Something has to keep a small motor seated in its gearbox, and come off by hand for a motor change. Distances x run back from the wall that the motor's front butts against; heights are from the motor's axis.

The motor is 25 mm long and 15 mm over its two flats. A round boss, 9.6 mm across and 2 mm long, stands on its back. Two solder terminals leave one flat at x = 22, with 11.6 mm between them. The gearbox's neck covers the front 11.4 mm and is 16.9 mm over the flats.

On each flat side of the neck is a hook 5.6 mm wide. Its catching face is at x = 4.4 and looks forward, under a 0.8 mm lip. The lip's underside is 9.6 mm from the axis and the hook's top 11.5 mm; behind, the hook slopes down to the neck at x = 7.6. A metal plate lies 9.5 mm from the axis on one side, with a window round the hook 12.5 mm wide, from x = 2.4 to x = 10.4. Indoors, to 40 °C. 4,000 pieces a year.

A motor that must come out by hand suggests an elastic band, not screws. The strap is a U of clear TPU, injection moulded. It passes round the motor's back and ends in an eye over each hook. Its eyes are moulded 0.4 mm short of the hooks, so the fitted strap stays stretched and pulls the motor against its wall.

The plate limits the thickness. The legs lie up to 0.1 mm off the neck, and at 0.9 mm thick their outer faces are 9.45 mm from the axis, just inside the plate. The band is 10.5 mm wide to pass between the terminals. Round the eyes it widens to 11.5 mm, which leaves 2.65 mm on each side of the 6.2 mm opening and is narrower than the window. But the fitted tip reaches forward to x = 1.2, which is 1.2 mm past the window's edge and under the plate. So the eye on that side can't be lifted off its hook while the gearbox is on the plate. For a motor change, unhook the other eye and swing the strap aside; to take the strap off altogether, take the gearbox off the plate first.

At the back a 9.8 mm hole fits over the boss and stops the strap slipping sideways. It would almost cut through the band, so a 12 mm ring surrounds it.

The part in OpenSCAD (millimetres):

```openscad
// Motor strap.
//
// x = 0 is the gearbox's output shaft and +x points forward, so the wall that the motor butts against is at x = -25.6. z = 0 is the motor's axis.

$fn = 96;
eps = 0.01;

CASE_W = 19;
CASE_TAIL = -25.6;
NECK_END = -37;
NECK_W = 16.9;
HOOK_X = -30;
STRAP_T = 0.9;
STRAP_W = 10.5;
STRAP_EYE_W = 11.5;
STRAP_TIP = -27.2;
STRAP_BEND = 1.5;
STRAP_WINDOW = [5.6, 6.2];
STRAP_RING_D = 12;
STRAP_STRETCH = 0.4;  // moulded this much short of its hooks
RUN_PLAY = 0.2;
END_PLAY = 0.1;
MOTOR_FLATS = 15;
MOTOR_L = 25;
MOTOR_TAIL_BOSS = [9.6, 2];

// One leg of the strap in x and z, from the bridge to the tip; out moves it from the inner face outward.
function strap_path(out = 0) = [
    [CASE_TAIL - MOTOR_L - out, MOTOR_FLATS / 2 + out],
    [NECK_END - 0.5, NECK_W / 2 + out],
    [STRAP_TIP, NECK_W / 2 + END_PLAY + out]
];

// Arc of radius r in the corner p, from the upright bridge to the leg that runs on to q.
function bend(p, q, r) =
    let (
        slope = atan2(q[1] - p[1], q[0] - p[0]),
        centre = p + [r, -r / tan((90 + slope) / 2)],
        steps = $fn / 4
    )
    [for (i = [0:steps])
        let (a = 180 - (90 - slope) * i / steps)
        centre + r * [cos(a), sin(a)]];

inner = strap_path();
outer = strap_path(STRAP_T);
back = CASE_TAIL - MOTOR_L;

module band() {
    outer_face = concat(
        [[back - STRAP_T, -eps]],
        bend(outer[0], outer[1], STRAP_BEND + STRAP_T),
        [outer[1], outer[2]]
    );
    polygon(concat(
        [[back, -eps]],
        bend(inner[0], inner[1], STRAP_BEND),
        [inner[1], inner[2]],
        [for (i = [len(outer_face) - 1:-1:0]) outer_face[i]]
    ));
}

module leg() {
    rotate([90, 0, 0]) {
        linear_extrude(STRAP_W, center = true)
            band();
        linear_extrude(STRAP_EYE_W, center = true)
            polygon([inner[1], inner[2], outer[2], outer[1]]);
    }
}

module strap() {
    difference() {
        union() {
            leg();
            mirror([0, 0, 1]) leg();
            translate([back - STRAP_T, 0, 0])
                rotate([90, 0, 90])
                    cylinder(h = STRAP_T, d = STRAP_RING_D);
        }
        translate([HOOK_X - STRAP_STRETCH - STRAP_WINDOW[0] / 2, 0, 0])
            cube([STRAP_WINDOW[0], STRAP_WINDOW[1], CASE_W + 1], center = true);
        translate([back - STRAP_T - eps, 0, 0])
            rotate([90, 0, 90])
                cylinder(h = STRAP_T + 2 * eps, d = MOTOR_TAIL_BOSS[0] + RUN_PLAY);
    }
}

strap();
```
